A bought cam lock needs something on its spindle that limits the key to a quarter turn. Angles are from the spindle's flats in the locked position, lengths from the end face of the lock's body, in mm.

Two lugs stand 0.95 high on that face, spanning 120 to 150° and 300 to 330°. They reach from radius 4.5 out to the body's M12 x 1 thread. The spindle turns from 0 to +90° and must stop hard at both ends.

The spindle is 6 in diameter and 4 across flats here. Its shoulder, which this part seats on, stands 0.1 beyond the face. A flat cam is clamped against the other side and must not rub on the lugs. The key may be forced with 0.7 N·m. Assemblers work by hand and won't check which way up it goes. 50,000 a year.

I blank this from hard 301 stainless strip, because the stops bear on very small faces. Two opposite ears, each spreading 30 degrees to either side of the flats' direction, meet both lugs at once at either end of the 90-degree turn. The torque is then a pure couple: 0.7 N·m at a radius of about 5 mm puts 70 N on each lug, roughly 100 MPa on its face.

Between the ears the hub must pass inside the lugs. At 4.15 mm radius it clears them by 0.35 mm.

The lugs reach 0.85 mm past the shoulder, so a thickness of 1 mm holds the cam 0.15 mm clear of them. The hole is 4.1 mm across its flats. The outline is symmetrical, so the washer works either way up.

The part in CadQuery (millimetres):

```python
"""Stop washer."""

from math import cos, radians, sin
import cadquery as cq

DRIVE_D = 6
SPINDLE_AF = 4
WASHER_T = 1
HUB_R = 4.15
EAR_R = 6.5
EAR_ANGLE = 30


def polar(r, angle, *corner):
    return (r * cos(radians(angle)), r * sin(radians(angle)), *corner)


def mirrored(half):
    return [*half, *((-x, *rest) for x, *rest in reversed(half))]


EAR = [(HUB_R, -EAR_ANGLE, 0.4), (EAR_R, -EAR_ANGLE, 0.5), (EAR_R, EAR_ANGLE, 0.5), (HUB_R, EAR_ANGLE, 0.4), (6.8, 90, 4.1)]  # (radius, angle, corner radius)
WASHER = [polar(r, angle + turn, corner) for turn in (0, 180) for r, angle, corner in EAR]
SPINDLE_HOLE = mirrored([(2.3, -SPINDLE_AF / 2 - 0.05, 0.5), (DRIVE_D / 2 + 0.75, 0, DRIVE_D / 2), (2.3, SPINDLE_AF / 2 + 0.05, 0.5)])


def prism(corners, thickness):
    """A plate from corners (x, y, radius)."""
    body = cq.Workplane("XY").polyline([c[:2] for c in corners]).close().extrude(thickness)
    for x, y, r in corners:
        corner = cq.selectors.NearestToPointSelector((x, y, thickness / 2))
        body = body.edges("|Z").edges(corner).fillet(r)
    return body


result = prism(WASHER, WASHER_T).cut(prism(SPINDLE_HOLE, WASHER_T))
```
